A gearbox with a rope capstan hangs from a boom on two 19 mm pins. Design the hanger plate on the capstan's side, 600 a year. Zero is the capstan's axis, +y points up the boom, +x is to the right as seen from the gearbox, and angles run from +x.

The pins are at x = ±63, y = 114. The gearbox has a spigot of 128 mm diameter, 10 mm high, with six M8 screws on a 77 mm radius, at 78° and every 60° from there. Three 6 mm spring pins sit on the same radius at 108°, 228° and 348°. A sliding arm of 25.4 mm square tube passes through at x = -72, y = -80.

A rope guide, 172 mm in diameter, lies flat on the outer face. The rope pulls 28.9 kN along +y at x = -68. The capstan overhangs, so this plate takes 37 kN; let it carry the full 1,970 Nm as well.

The pins share 37 kN, and the torque adds 1,970 Nm / 126 mm = 15.6 kN to one of them. That pin bears on the plate with 34 kN. In S355 plate 10 mm thick this is 34 kN / (19 x 10 mm) = 180 MPa, about half of yield. The thickness also matches the spigot, so the outer face is level for the rope guide.

For the same reason the six M8 screws are countersunk. The 128.4 mm bore fits over the spigot, and the spring pins have 6 mm holes. The hanger pins get 19.8 mm holes, so the unit can be hung by hand.

The plate is 190 mm wide and runs from y = -107 to 138. The arm's opening is 26.2 mm square. The corner beside it has a 14 mm radius instead of 22 mm, which keeps about 10 mm of metal there. A 60 x 38 mm slot lies between the pins.

The outline is laser-cut, then the screw and spring-pin holes are drilled, and the plate is powder coated.

The model, in CadQuery:

```python
"""Capstan plate."""

from math import cos, radians, sin
import cadquery as cq

HEAVY = 10
PIN_HOLE = 19.8
ROLL_D = 6
UNIT_PINS = ((-63, 114), (63, 114))
UNIT_PLATE_W = 190
UNIT_PLATE_Y = (-107, 138)
CASE_BOSS = 128
CASE_BOLT_R = 77
CASE_BOLT_START = 78
ARM_AT = (-72, -80)
ARM_W = 25.4


def polar(r, angle):
    return r * cos(radians(angle)), r * sin(radians(angle))


CASE_BOLTS = [polar(CASE_BOLT_R, CASE_BOLT_START + 60 * k) for k in range(6)]
CASE_PINS = [polar(CASE_BOLT_R, CASE_BOLT_START + 30 + 120 * k) for k in range(3)]  # take the gearbox's torque and key the rope guide

low, high = UNIT_PLATE_Y

plate = (
    cq.Workplane("XY")
    .center(0, (low + high) / 2)
    .rect(UNIT_PLATE_W, high - low)
    .extrude(HEAVY)
    .edges("|Z").edges("not (<X and <Y)").fillet(22)
    .edges("|Z").edges("<X and <Y").fillet(14)
)

plate = (
    plate.faces(">Z").workplane(origin=(0, 0, 0))
    .pushPoints([(0, 0)]).hole(CASE_BOSS + 0.4)
    .pushPoints(UNIT_PINS).hole(PIN_HOLE)
    .pushPoints(CASE_PINS).hole(ROLL_D)
    .pushPoints([(0, 105)]).slot2D(60, 38).cutThruAll()
)

arm_hole = (
    cq.Workplane("XY")
    .center(*ARM_AT)
    .rect(ARM_W + 0.8, ARM_W + 0.8)
    .extrude(HEAVY)
    .edges("|Z").fillet(3)
)
plate = plate.cut(arm_hole)

# countersunk from below, where the workplane's y runs the other way
result = (
    plate.faces("<Z").workplane(origin=(0, 0, 0))
    .pushPoints([(x, -y) for x, y in CASE_BOLTS])
    .cskHole(9, 18, 90)
)
```
